Fixed to the end of a screw-down stem, this piece shuts off the water in a hose valve. It sits in a round cup 11.4 mm across and 1.5 mm deep, held by an M4 screw with a 7.4 mm head. It closes on a flat brass seat, 13 mm across, with a 9 mm bore whose edge is rounded to R 0.4. The stem turns as it closes, so the face slides while it is pressed. Sealing has to start at a light hand force against 10.3 bar, while a strong hand can press with up to 1.4 kN; the cup's rim must not reach the seat even then. The water may stand at 60 °C. Yearly need: 50,000.

The rubber has to seal gently and also stop a strong hand, so I choose nitrile of 80 Shore A, firm but still able to follow the seat.

It is 3 mm thick: half lies in the cup, which holds it against spreading, and half stands out. At a normal close it is squeezed 0.45 mm, or 15 percent. I expect about 0.9 mm under the strongest hand, which still leaves 0.6 mm between the cup's rim and the seat; that is to be tested.

The outside fills the 11.4 mm cup and overlaps the seat bore by 1.2 mm all round. The 4 mm hole fits the screw closely. Being flat and even in thickness, the washer can be cut from sheet on a steel-rule die.

The model, in OpenSCAD:

```openscad
// Seat washer.

$fn = 96;

SCREW_D = 4;
DISC_D = 11.4;
DISC_T = 3;
outside = DISC_D;
hole = SCREW_D;
thickness = DISC_T;

linear_extrude(height = thickness)
    difference() {
        circle(d = outside);
        circle(d = hole);
    }
```
